Between two sliding battery packs in a rackmount case stands a wall that guides both and holds up the middle of the floor, which loads it with about 360 N along its length. Measured from the case's centre plane, rear face and underside (x, y, z in mm), the floor's top is at z 1.2, the pack undersides at z 2.7, and the lids' edges at x ±1.2 between z 86.7 and 107.7. At the rear a 1.2 thick bulkhead starts at y 76, with slots 2.5 x 21 centred at z 35 and 85, a top flange to y 102 and a screw tip down to z 121.8 at y 95; at the front a rail has its flange's underside at z 124.8 from y 577 and a leg whose back is at y 615, while a sill starts at y 603.5. The cover lies at z 126.8, and 2,000 are needed yearly.

The wall is already there to part the packs, so I make it the floor's beam as well. It is a channel of 1.2 mm DC01 steel, laser cut, bent and spot welded to floor and rail. As a beam 540 long under 360 N it sees 24 Nm. Its web alone, 119.6 high, has a modulus of 2,860 mm³, so the stress is under 10 MPa.

Both flanges turn the same way and reach 13.8 from the centre. The lower one lies on the floor, 0.3 under the pack. The upper one starts at y 104, clear of the bulkhead's flange, and steps down by 2 at the front to pass under the rail. Behind y 104 the web stops at z 120.8, below the screw tip.

Two tongues, 20 high, rest in the bulkhead's slots. At the front a nose from z 80 to 110 runs on to y 614.5, so an entering lid meets it first.

The model, in CadQuery:

```python
"""Divider. The floor's backbone: its tongues rest in the bulkhead, and its front tab is welded under the rail."""

import cadquery as cq

T = 1.2
COVER_T = 1
RAIL_T = 2
FLANGE = 15
HEIGHT = 127.8
DEPTH = 660
GRILLE_D = 38
CASE_D = DEPTH - GRILLE_D
TOP = HEIGHT - COVER_T
BULKHEAD_Y = 76
TONGUES_Z, TONGUE_H = (35, 85), 20
PACK_Y = BULKHEAD_Y + T
GUIDES_Y = (81, 603)
DIVIDER_Y, DIVIDER_NOSE_Z = (104, GUIDES_Y[1]), (80, 110)
RAIL_Y = CASE_D - 5
RAIL_FLANGE = 40


def folded(web_z, flange_z, tip, start, end):
    """Sheet with one bend, from the web's free edge at web_z to a flange with its outer face at flange_z."""
    up = 1 if flange_z > web_z else -1
    inner_z = flange_z - up * T
    bend_z = flange_z - up * 2 * T
    return (
        cq.Workplane("XZ", origin=(0, start, 0))
        .moveTo(-T / 2, web_z)
        .lineTo(-T / 2, bend_z)
        .tangentArcPoint((1.5 * T, flange_z), relative=False)
        .lineTo(tip, flange_z)
        .lineTo(tip, inner_z)
        .lineTo(1.5 * T, inner_z)
        .tangentArcPoint((T / 2, bend_z), relative=False)
        .lineTo(T / 2, web_z)
        .close()
        .extrude(start - end)
    )


def block(xs, ys, zs):
    """A box between two values on each axis."""
    spans = (xs, ys, zs)
    return cq.Workplane(origin=tuple(sum(span) / 2 for span in spans)).box(*(b - a for a, b in spans))


def about(middle, size):
    return middle - size / 2, middle + size / 2


rear, rail, tip = PACK_Y + 0.5, RAIL_Y - RAIL_FLANGE, FLANGE - T
divider = folded(TOP - 6, T, tip, rear, DIVIDER_Y[1])
for top, ys in ((TOP, (DIVIDER_Y[0], rail - 2)), (TOP - RAIL_T, (rail + 3, DIVIDER_Y[1]))):
    divider = divider.union(folded(TOP / 2, top, tip, *ys))
for z in TONGUES_Z:
    divider = divider.union(block(about(0, T), (BULKHEAD_Y - 1.5, rear), about(z, TONGUE_H)))
divider = divider.union(
    block(about(0, T), (DIVIDER_Y[1], RAIL_Y - RAIL_T - 0.5), DIVIDER_NOSE_Z)
)  # the nose meets the lid's lead-in first

result = divider
```
